The front of a 20 mm air cylinder needs a closure that also guides the piston rod. Depths are inward from the housing's front face; nothing may project beyond it.

- Seat 21 mm H8 to 6.2 mm, then a 30° cone to the 20 mm barrel.
- Snap ring, 18.5 mm inside, with its inner face at 2.8 mm.
- O-ring 18 x 1.5 mm.
- Greased steel rod, 9.96 mm. Its seal is 14 mm outside and 2.8 mm high, with a wiper lip that passes a 12 mm opening.
- Rubber buffer, 18 mm outside, seated at 10.0 mm. Its 1 mm foot has a 13.6 mm hole, 14.4 mm beyond, and it spreads in a blow.
- Air enters by a 2 mm hole in the barrel wall, centred at 8.8 mm, and must reach the piston.
- Side load: 81 N from the rod at full stroke.
- 10 bar; blows of 1.3 kN.
- 2,000 a year.

The rod needs a bearing as well as a seal, so the head is C360 brass and the rod runs directly in its 10 mm bore. Flange, bearing and seal groove are turned in one clamping, which keeps them concentric.

The buffer's seat is deeper than the flange, and I use that depth for a 3 mm neck that lengthens the bearing. Behind the seal groove 6.3 mm of bore remains, and 81 N on 10 x 6.3 mm is 1.3 MPa.

The neck is 18 mm wide, so air runs round it. Its last 0.8 mm widens to a 19.6 mm rim that backs the rubber as it spreads. The gap round the rim is about 12.8 mm², four times the inlet hole. The rim covers a quarter of that hole and leaves 2.4 mm² open.

The rod seal snaps into a 14 mm groove behind a 12 mm opening. The 16.4 mm collar round it passes through the snap ring and stays 0.6 mm under the front face.

The model, in CadQuery:

```python
"""Front head. z = 0 is the face under the snap ring, 2.8 mm inside the housing's front face; +z points to the piston."""

import math
import cadquery as cq

EDGE = 0.2  # broken edges
LEAD = 0.3  # lead-in of the rod's bore
SEAL_ANGLE = 30  # lead-in where a seal passes
SEAL_SLOPE = math.tan(math.radians(SEAL_ANGLE))
COAT_ROOM = 0.03  # barrel and cover seats are cut so much over size, and anodising takes 0.02 back
SEAT = 21  # H8 when anodised
SEAT_D = SEAT + COAT_ROOM
SEAT_DEPTH = 6.2  # a cone follows, as the cover's shoulder and the piston's lead-in
COVER_DEPTH = 2.8  # the cover's face under the ring
COLLAR_D = 16.4
COLLAR_H = 2.2
COLLAR_CHAMFER = 0.6
COLLAR_ROOT_R = 0.5
COVER_PLAY = 0.1
COVER_D = SEAT - COVER_PLAY
ORING_LAND = 1.2
ORING_GROOVE_D = 18.6  # squeezes the cord by a fifth
ORING_GROOVE_W = 2
FLANGE_H = 4.2
FLANGE_END_D = SEAT_D - 2 * (COVER_DEPTH + FLANGE_H - SEAT_DEPTH) * SEAL_SLOPE
FLANGE_CONE = (COVER_D - FLANGE_END_D) / 2 / SEAL_SLOPE
NECK_D = 18  # the neck and the buffer; air passes round them to the piston
NECK_H = 3  # lengthens the rod bearing
NECK_RIM_D = 19.6  # backs the front buffer as it spreads; air passes between the rim and the barrel
NECK_RIM_H = 0.8
LIP_D = 14.4  # keeps the buffer by its foot
LIP_H = 0.4
WIPER_HOLE_D = 12
WIPER_HOLE_L = 1
ROD_SEAL_D = 14
ROD_GROOVE_W = 3.2
BUFFER_BORE = 13.6  # its foot, under the lip
BUFFER_FOOT = 1
CAP_H = FLANGE_H + BUFFER_FOOT + LIP_H  # the head without its neck, from z = 0
HEAD_H = CAP_H + NECK_H
NECK_TOP = FLANGE_H + NECK_H
ROD = 10


def rim(body, d, z):
    """The round edge of a piece that has this diameter and z."""
    return body.edges("%CIRCLE").filter(
        lambda edge: abs(2 * edge.radius() - d) < 1e-3 and abs(edge.Center().z - z) < 1e-3)


def turned(*corners):
    """A solid revolved about z, through corners given as (diameter, z)."""
    return (cq.Workplane("XZ")
            .polyline([(d / 2, z) for d, z in corners]).close()
            .revolve(360, (0, 0, 0), (0, 1, 0)))


# collar, flange with O-ring groove, neck with its rim, and the buffer's boss and lip
head = turned(
    (0, -COLLAR_H), (COLLAR_D, -COLLAR_H), (COLLAR_D, 0), (COVER_D, 0),
    (COVER_D, ORING_LAND), (ORING_GROOVE_D, ORING_LAND),
    (ORING_GROOVE_D, ORING_LAND + ORING_GROOVE_W), (COVER_D, ORING_LAND + ORING_GROOVE_W),
    (COVER_D, FLANGE_H - FLANGE_CONE), (FLANGE_END_D, FLANGE_H),
    (NECK_D, FLANGE_H), (NECK_D, NECK_TOP - NECK_RIM_H),
    (NECK_RIM_D, NECK_TOP - NECK_RIM_H), (NECK_RIM_D, NECK_TOP),
    (BUFFER_BORE, NECK_TOP), (BUFFER_BORE, HEAD_H - LIP_H),
    (LIP_D, HEAD_H - LIP_H), (LIP_D, HEAD_H), (0, HEAD_H),
)
head = rim(head, COLLAR_D, 0).fillet(COLLAR_ROOT_R)
head = rim(head, COLLAR_D, -COLLAR_H).chamfer(COLLAR_CHAMFER)
head = rim(head, LIP_D, HEAD_H).chamfer(EDGE)

# wiper hole, rod seal's groove and the rod's plain bearing
head = head.cut(turned(
    (0, -COLLAR_H), (WIPER_HOLE_D, -COLLAR_H), (WIPER_HOLE_D, WIPER_HOLE_L - COLLAR_H),
    (ROD_SEAL_D, WIPER_HOLE_L - COLLAR_H), (ROD_SEAL_D, WIPER_HOLE_L - COLLAR_H + ROD_GROOVE_W),
    (ROD, WIPER_HOLE_L - COLLAR_H + ROD_GROOVE_W), (ROD, HEAD_H), (0, HEAD_H),
))
head = rim(head, ROD, HEAD_H).chamfer(LEAD)
head = rim(head, WIPER_HOLE_D, -COLLAR_H).chamfer(EDGE)

result = head
```
